Inside a robot's wrist, a thin shaft must turn a second shaft at 90° to it, at equal speed. This part is the driving bevel gear. Measure z backward along its axis from the point where both axes cross.

- The driven gear has 16 stub teeth of module 2.5, 7 mm wide, with its apex at the same point.
- Two ball bearings, 20 × 32 × 7 mm, carry this gear side by side from z = 28 to 42.
- The drive shaft enters from behind. Its shoulder stands at z = 42 and its tip at z = 18. The spline has 18 teeth of module 0.7 at 25°, on the last 12 mm.
- A larger gear surrounds the bearings and turns at another speed. Out to a radius of 21 mm its front face lies at z = 25.7.
- Torque peaks at 10 N m and speed at 2,290 rpm, in grease.
- Make 300 a year.

Equal speed at 90° means 16 teeth here too, on a 40 mm pitch diameter. At the middle of the face the radius is 17.5 mm, so 10 N m gives 570 N on a 7 mm tooth. That is about 110 MPa in bending on a small, fast gear, so I choose 16MnCr5 and case-harden it.

The head ends at z = 25, which leaves 0.7 mm to the larger gear behind it. A 23.5 mm shoulder then runs to z = 28 and stops the first bearing's inner ring. The 20 mm seat carries both rings and ends flush with them at z = 42.

The splined bore goes right through, so it can be broached. Between its tooth roots and the bearing seat 2.8 mm of steel remains.

The blank is turned and broached and its teeth are milled. The bearing seats are ground after hardening, which removes the distortion there. In a plain corner at the shoulder at z = 28, a grinding wheel would leave a radius, and the bearing's own corner clears only 0.3 mm. So the seat has a relief groove 2 mm wide and 0.3 mm deep at the shoulder, where the wheel runs out; 2.5 mm of steel remains under it.

The model, in CadQuery:

```python
"""J6 drive mitre."""

import math
import cadquery as cq

TIGHT = 0.012  # the bearing seat is this much over 20, so the inner rings are pressed on
SPLINE_MODULE = 0.7
SPLINE_ANGLE = 25
SPLINE_TEETH = 18
J6_FRONT = 187
CROSS_X = 145
MITRE_MODULE, MITRE_ADDENDUM, MITRE_DEDENDUM = 2.5, 2, 2.7  # stub teeth
MITRE_TEETH, MITRE_FACE, MITRE_BACK = 16, 7, 25
NESTED_SEAT = 28
RELIEF_W, RELIEF_DEEP = 2, 0.3  # groove in the bearing seat at its shoulder, where the grinding wheel runs out
EDGE = 0.5

END = J6_FRONT - CROSS_X
PITCH_R = MITRE_MODULE * MITRE_TEETH / 2
CONE = PITCH_R * math.sqrt(2)  # cone distance


def polar(r, degrees):
    return r * math.cos(math.radians(degrees)), r * math.sin(math.radians(degrees))


def half_tooth(module, teeth, r, backlash=0.02, angle=20):
    """Half the angle, in degrees, of an involute tooth at radius r."""
    # backlash: in modules, off each tooth
    pitch_r = module * teeth / 2

    def involute(radius):
        a = math.acos(min(1, pitch_r * math.cos(math.radians(angle)) / radius))
        return math.tan(a) - a

    return math.degrees(module * (math.pi / 2 - backlash) / (2 * pitch_r) + involute(pitch_r) - involute(r))


def mitre_point(height, scale=1):
    """(radius, z) on the back cone of a mitre gear whose apex is the origin, at a height over the pitch cone."""
    return scale * (PITCH_R + height / math.sqrt(2)), scale * (PITCH_R - height / math.sqrt(2))


def mitre_flank(height):
    """(height over the pitch cone, y) of a point of the flank on the +y side of the tooth space that lies on +x."""
    teeth = MITRE_TEETH * math.sqrt(2)
    r = CONE + height
    along, side = polar(r, 180 / teeth - half_tooth(MITRE_MODULE, teeth, r))
    return along - CONE, side


def mitre_section(scale):
    """The outline of a tooth space, square to the pitch cone, at a share of the cone distance."""
    flank = [mitre_flank(h) for h in (-MITRE_DEDENDUM, 0, MITRE_ADDENDUM + 0.4)]
    left = [(x * scale, y * scale) for x, y in flank]
    right = [(x, -y) for x, y in left]
    plane = cq.Plane(
        origin=(scale * PITCH_R, 0, scale * PITCH_R), xDir=(1, 0, -1), normal=(1, 0, 1)
    )
    return (
        cq.Workplane(plane)
        .moveTo(*left[0])
        .threePointArc(left[1], left[2])
        .lineTo(*right[2])
        .threePointArc(right[1], right[0])
        .close()
        .val()
    )


# The turned blank, as (radius, z)
toe = 1 - MITRE_FACE / CONE  # the inner end of the teeth as a share of the cone distance
root = -MITRE_DEDENDUM - 1
front = mitre_point(root, toe)
heel = mitre_point(root)
bore_r = SPLINE_MODULE * (SPLINE_TEETH - 1.5) / 2
shoulder_r = 23.5 / 2
seat_r = (20 + TIGHT) / 2

profile = [
    front,
    mitre_point(MITRE_ADDENDUM, toe),
    mitre_point(MITRE_ADDENDUM),
    heel,
    (heel[0], MITRE_BACK),
    (shoulder_r, MITRE_BACK),
    (shoulder_r, NESTED_SEAT - EDGE),
    (shoulder_r - EDGE, NESTED_SEAT),
    (seat_r - RELIEF_DEEP, NESTED_SEAT),
    (seat_r - RELIEF_DEEP, NESTED_SEAT + RELIEF_W),
    (seat_r, NESTED_SEAT + RELIEF_W),
    (seat_r, END - EDGE),
    (seat_r - EDGE, END),
    (bore_r + EDGE, END),
    (bore_r, END - EDGE),
    (bore_r, front[1] + EDGE),
    (bore_r + EDGE, front[1]),
]
gear = cq.Workplane("XZ").polyline(profile).close().revolve(360, (0, 0, 0), (0, 1, 0))

# The splined bore
radii = bore_r - 0.1, SPLINE_MODULE * SPLINE_TEETH / 2, SPLINE_MODULE * (SPLINE_TEETH / 2 + 1.25)
halves = [half_tooth(SPLINE_MODULE, SPLINE_TEETH, r, 0, SPLINE_ANGLE) for r in radii]
broach = cq.Workplane("XY")
for k in range(SPLINE_TEETH):
    a = 360 * k / SPLINE_TEETH
    rising = [polar(r, a - half) for r, half in zip(radii, halves)]
    falling = [polar(r, a + half) for r, half in zip(radii, halves)][::-1]
    broach = broach.moveTo(*rising[0]) if k == 0 else broach.lineTo(*rising[0])
    broach = (
        broach.threePointArc(rising[1], rising[2])
        .lineTo(*falling[0])
        .threePointArc(falling[1], falling[2])
    )
gear = gear.cut(broach.close().extrude(END))

# The mitre teeth
space = cq.Solid.makeLoft([mitre_section(0.5), mitre_section(1.1)], True)
for k in range(MITRE_TEETH):
    gear = gear.cut(cq.Workplane(obj=space).rotate((0, 0, 0), (0, 0, 1), 360 * k / MITRE_TEETH))

result = gear
```
